This piece joins a 1.4 mm winding wire, soldered on, to one or two meter wires under M4 screws. It carries 6 A continuously. Take the case seam and the piece's own centre line as datum.

- Screws: on the centre line, 11 mm either side of the seam, tightened to 1.2 N m; a screwdriver pushes down with 100 N.
- Case slots: 12.4 wide and 2.9 high at the seam, tapering to 12.1 and 2.6 at their ends, 16.2 mm either side of it.
- Inboard wall: its far face is 8 mm from the centre line, with an opening 6.5 wide and 2.9 high at the seam. The solder joint lies beyond it.
- Outboard: the outside of the case is 8.5 mm from the centre line. At the seam, bare metal must stay 8 mm away from it.

40,000 a year, indoors, in warm air.

At 40,000 flat pieces a year this is work for a progressive die: brass strip, pierced, tapped, blanked and then tinned for soldering and contact.

The thickness comes from the thread. 2.5 mm holds 3.6 turns of M4. At 1.2 N m the screw pulls with about 1.2 / (0.2 x 0.004) = 1500 N, some 60 MPa of shear in the brass.

The bar is 32 x 12 mm and rests in both case slots, so the screwdriver's push goes into the case. Across the seam its outboard half is cut away over 12 mm. The edge then lies on the centre line, 8.5 mm from the outside. The 6 mm that remain have 15 mm² of section, ample for 6 A.

A tag 4 mm wide passes through the inboard wall to an eye with a 2.2 mm hole for the wire. The narrow neck also slows the flow of soldering heat into the bar.

The part in build123d (millimetres):

```python
"""Terminal. Its clamping face is z = 0."""

from build123d import *

TERMINAL_L, TERMINAL_W, TERMINAL_T, TERMINAL_R, WAIST_L = 32, 12, 2.5, 1.25, 12
TAG_L, TAG_W, EYE_W, EYE_D = 7, 4, 7.5, 2.2
THREAD = 4
CLAMP_Y = 11
EYE_X = TERMINAL_W / 2 + TAG_L


def terminal_outline():
    """A bar that is waisted where it crosses the seam of the case, with a necked solder tag."""
    x, y = TERMINAL_W / 2, TERMINAL_L / 2
    half = [(0, WAIST_L / 2), (x, WAIST_L / 2), (x, y), (-x, y), (-x, TAG_W / 2),
            (EYE_W / 2 - EYE_X, TAG_W / 2), (EYE_W / 4 - EYE_X, EYE_W / 2), (-EYE_W / 2 - EYE_X, EYE_W / 2)]
    return half + [(u, -v) for u, v in reversed(half)]


with BuildPart() as terminal:
    with BuildSketch() as flat:
        Polygon(*terminal_outline(), align=None)
        fillet(flat.vertices(), TERMINAL_R)
    extrude(amount=-TERMINAL_T)
    with GridLocations(0, 2 * CLAMP_Y, 1, 2):
        Hole(THREAD / 2)
    with Locations((-EYE_X, 0)):
        Hole(EYE_D / 2)

result = terminal.part
```
